Every finger of a gripper sits between two 1.5 mm side plates that must stay 17 mm apart, however hard the screws are tightened. Three M3 screws cross that gap, each drawn up to 0.6 N m, and this part goes round each of them. Two pass through the soft finger, whose bores can be made to suit. The third swings past a post whose surface comes within 3 mm of the screw's axis. With four fingers to a gripper, that makes 6,000 a year, in a place that is often wet with juice.

The screw's torque gives a clamping force of about 0.6 / (0.2 × 0.003) = 1,000 N, and this part has to carry it end to end without shortening. A plain tube does that. I use drawn 6061-T6 tube of 5 mm outside diameter and 0.9 mm wall, whose 3.2 mm bore already fits an M3 screw, so there is nothing to drill.

At the ends, inside a 0.15 mm chamfer, 9.3 mm² of metal is left, and the pressure is 1,000 / 9.3 = 107 MPa, which the alloy stands. The 5 mm diameter also leaves about 0.5 mm to the post.

Length is the one size that matters. Each piece is parted off, then faced at both ends to 17 mm, because unequal sleeves would tilt the plates and bind the joints. Tumbling takes off the burrs, and anodising all over deals with the juice.

The model, in FreeCAD:

```python
"""Sleeve. Sets the gap between the side plates, so that the screws neither crush the finger nor pinch the joints."""

import FreeCAD as App
import Part
from FreeCAD import Vector

M3_CLEAR = 3.2
PLATE_GAP = 17
SLEEVE_D, SLEEVE_CHAMFER = 5, 0.15  # from 5 x 0.9 tube; the screw that swings past the post has a sleeve too, so that its nut can't pinch the joints


def round_edges(part, d):
    return [e for e in part.Edges if isinstance(e.Curve, Part.Circle) and abs(2 * e.Curve.Radius - d) < 1e-3]


sleeve = Part.makeCylinder(SLEEVE_D / 2, PLATE_GAP)
sleeve = sleeve.makeChamfer(SLEEVE_CHAMFER, round_edges(sleeve, SLEEVE_D))
sleeve = sleeve.cut(Part.makeCylinder(M3_CLEAR / 2, PLATE_GAP + 2, Vector(0, 0, -1)))

result = sleeve
Part.show(result)
```
